A double-acting air cylinder in a robot gripper needs its piston, 5,000 a year. Heights are from the cylinder's lower end face, where the piston rests.

- Bore 40 H8; upper end face at 18.0 mm; stroke 5.92 mm. The piston itself must stop the stroke at both ends.
- Air enters from the side through 1.5 mm drillings centred at 1.4 and 17.0 mm, and must start the piston from either end.
- Rod from above: 11.94 mm, hard steel, its end at 9.28 mm with the piston down. An M5 × 10 socket cap screw holds it from below.
- Seals: O-ring 35.5 × 2.65 to the bore, O-ring 6 × 1.5 against the rod's end.
- A split rubber magnet, 39 × 33 × 2.5 mm, travels with the piston for outside switches.
- 0.6 MPa on either face: 750 N up, 690 N down. Dry air, -10 to 60 °C.

The end faces and the stroke fix the height: 18.0 − 5.92 = 12.08 mm. Everything is round, so it is turned from aluminium 6061-T6, with rim, grooves and rod socket in one chucking. Hard anodising protects the rim.

Bosses 20 mm across, 1.4 mm high below and 1 mm above, make the stops. At each end they keep the rim off the face, so half of the air drilling stays open and pressure reaches the whole piston.

The rim is 39.9 mm. The seal's groove has a 35.5 mm floor, which squeezes the cord by 15%. The magnet has its own groove, 2.7 mm wide, above it.

The socket is 2.8 mm deep and centres the rod. A recess in its floor, 1.15 mm deep, squeezes the small O-ring by 23%. The screw's head sinks into a 5.5 mm counterbore, clear of the stop.

The model, in build123d:

```python
"""Piston."""

from math import radians, tan
from build123d import *

LEAD_IN = 0.3
CLEARANCE_HOLE = {3: 3.4, 4: 4.5, 5: 5.5}
JAW_STROKE = 4  # 8 on the diameter
OVERTRAVEL = 0.3  # makes up for play in the jaws' drive and guides, and for the limits of the stops
JAW_TRAVEL = JAW_STROKE + OVERTRAVEL
SLOPE = 36  # degrees from the piston's axis, of the sloping faces by which the rod drives the gripper's jaws
PISTON_STROKE = round(JAW_TRAVEL / tan(radians(SLOPE)), 2)
PILOT_DEPTH = 2
RING_T = 1.75
BORE_D, ROD_BORE_D = 40, 12
CAP_T = 4.25
CAP_Z = PILOT_DEPTH + RING_T
ROOF_Z = 26
PISTON_SEAL = (35.5, 2.65, 35.5, 3.4)
ROD_GASKET = (6, 1.5, 9, 1.15)  # a face seal: the recess's diameter and depth
PISTON_D, PISTON_BOSS_D, PISTON_LAND = BORE_D - 0.1, 20, 1.2
LOWER_BOSS_H, UPPER_BOSS_H = 1.4, 1
PISTON_Z = CAP_Z + CAP_T
PISTON_H = ROOF_Z - PISTON_STROKE - PISTON_Z
PISTON_SEAL_Z = LOWER_BOSS_H + PISTON_LAND + PISTON_SEAL[3] / 2
MAGNET_ID = 33
MAGNET_GROOVE_W = 2.7
MAGNET_Z = PISTON_H - UPPER_BOSS_H - PISTON_LAND - MAGNET_GROOVE_W / 2
SOCKET_DEPTH = 2.8
BOLT_M = 5
BOLT_ROOM_D = 10
BOLT_ROOM_H = 5.5
ON_BASE = (Align.CENTER, Align.CENTER, Align.MIN)
OUTWARD = (Align.MIN, Align.CENTER)

with BuildPart() as piston:
    with Locations((0, 0, LOWER_BOSS_H)):
        Cylinder(PISTON_D / 2, PISTON_H - LOWER_BOSS_H - UPPER_BOSS_H, align=ON_BASE)
    chamfer(piston.edges().filter_by(GeomType.CIRCLE), LEAD_IN)

    # The bosses end the stroke, and leave the air a way over the whole face
    Cylinder(PISTON_BOSS_D / 2, PISTON_H, align=ON_BASE)

    # Grooves for seal and magnet
    with BuildSketch(Plane.XZ):
        with Locations((PISTON_SEAL[2] / 2, PISTON_SEAL_Z)):
            Rectangle(BORE_D, PISTON_SEAL[3], align=OUTWARD)
        with Locations((MAGNET_ID / 2, MAGNET_Z)):
            Rectangle(BORE_D, MAGNET_GROOVE_W, align=OUTWARD)
    revolve(axis=Axis.Z, mode=Mode.SUBTRACT)

    # Socket for the rod, recess for its gasket, and the bolt's hole
    with Locations((0, 0, PISTON_H)):
        CounterSinkHole(ROD_BORE_D / 2, ROD_BORE_D / 2 + LEAD_IN, SOCKET_DEPTH, 90)
        Hole(ROD_GASKET[2] / 2, SOCKET_DEPTH + ROD_GASKET[3])
    with Locations(Rot(180, 0, 0)):
        CounterBoreHole(CLEARANCE_HOLE[BOLT_M] / 2, BOLT_ROOM_D / 2, BOLT_ROOM_H)

result = piston.part
```
